- Steadies nine cable lugs behind a three-pole switch, and closes the rear of a guard to a 12 mm finger.
- Datum: the switch's middle; x across, y up.
- Sleeved barrels, 24.5 in diameter, at (84, -45), (49, 0), (14, 45), (-84, 45), (-49, 0), (-14, -45), (112, -45), (77, 0) and (42, 45).
- Each lug's palm is 30 wide in y, and bolted to a copper link 5 thick in x. Finished leads must pass through endwise.
- Four pillars with M5 threads at (±40, ±80).
- The guard's inside is 254 x 184. Its side walls are 2 mm polycarbonate, 158 deep, and free from y = -74 to 92.
- 400 V between phases. In a fault, the two lugs of a pair, 28 apart, can carry opposite currents and repel with 6.4 kN/m. Half of a 450 cable span bears here, at most 1,450 N a lug.
- 1,000 a year.

The sheet touches the sleeves of three phases, so it must insulate and still be strong. I rout it from 5 mm glass-polyester laminate, which needs no mould.

Each window is 25 mm wide in x and 32 mm high in y. A 30 mm palm goes through, and the 24.5 mm barrel then has only 0.25 mm on either side, so it is held across the links' weak direction. What stays open above and below a barrel is too small for a finger. Window corners have a 2.5 mm radius for the cutter.

The outside is 253.6 x 183.6 mm, 0.2 mm clear of the guard all round.

The paired lugs are the weak place. Their windows leave 3 mm between them, and 2.3 mm outside the outermost one. In a fault the pair pushes apart, so the outermost lug presses on that strip. The round barrel bears on the strip's middle. Alone, the strip would see 1,450 N x 32 mm / 8 / 4.4 mm³ = 1,320 MPa and break. It leans on the guard after 0.2 mm, but the guard can't hold it: even with its whole depth at work, the wall would see 1,450 N x 29 mm x 137 mm / 166 mm / 105 mm³ = 330 MPa, and polycarbonate yields at about 60 MPa.

So the brace alone does not hold the outermost lug in a fault. I therefore have the two cables of that pair lashed together, close behind their sleeves, once their lugs are bolted: five turns of 4 mm polyester cord, drawn tight, whose ten strands share the 1,450 N at 145 N each. Such a cord bears over 1,000 N even at its knot. The lashed pair still needs a fault test.

The model, in FreeCAD:

```python
"""Lug brace. The outermost pair's cables are lashed together behind it, as its edge can't hold them in a fault."""

import FreeCAD as App
import Part
from FreeCAD import Vector

CLEAR = {3: 3.2, 4: 4.5, 5: 5.5, 6: 7, 8: 9, 12: 13}  # holes for screws
PLATE_T = 2
PLATE_HALF_H = 90
PLATE_TOP = PLATE_HALF_H + PLATE_T
STRAP_T = 5
LUG_OD = 23
GUARD_R = 4
LAMINATE_T, LAMINATE_R, LAMINATE_PLAY = 5, 2.5, 0.2  # routed glass-polyester sheet
LUG_WAY = (32, 25)
LINK_GUARD_X = 127
LINK_PADS = {"Outer link": 98, "Middle link": 63, "Inner link": 28}  # each phase has its own cable lane
SUPPORT_PILLARS = [(x, y) for x in (-40, 40) for y in (-80, 80)]
POLE_PITCH = 45
POLES = (-POLE_PITCH, 0, POLE_PITCH)


def holes(spots, d):
    """Round holes through the sheet."""
    return [Part.makeCylinder(d / 2, LAMINATE_T, Vector(x, y, 0)) for x, y in spots]


def block(xs, ys, zs, r):
    """A block over the given spans, with its upright edges rounded."""
    box = Part.makeBox(xs[1] - xs[0], ys[1] - ys[0], zs[1] - zs[0], Vector(xs[0], ys[0], zs[0]))
    upright = [e for e in box.Edges if abs(e.Vertexes[0].Z - e.Vertexes[1].Z) > 0.001]
    return box.makeFillet(r, upright)


def about(middle, size):
    return middle - size / 2, middle + size / 2


def lug_ways(spots):
    """Windows as high as a lug's palm and as wide as its sleeved barrel, so that a finished lead goes straight through."""
    length, width = LUG_WAY
    return [block(about(x, width), about(y, length), (0, LAMINATE_T), r=LAMINATE_R) for x, y in spots]


def lug_brace(doubled):
    """Every pad has a lug on its inner face; at a doubled end there is one on the outer face too."""
    aside, pads = (STRAP_T + LUG_OD) / 2, list(zip(LINK_PADS.values(), POLES))
    brace = block(about(0, 2 * (LINK_GUARD_X - LAMINATE_PLAY)), about(0, 2 * (PLATE_TOP - LAMINATE_PLAY)), (0, LAMINATE_T), r=GUARD_R)
    ways = lug_ways([(s * (x - aside), s * y) for s in (-1, 1) for x, y in pads] + [(x + aside, y) for x, y in pads if doubled])
    return brace.cut(ways + holes(SUPPORT_PILLARS, CLEAR[5]))


result = lug_brace(doubled=True)
Part.show(result)
```
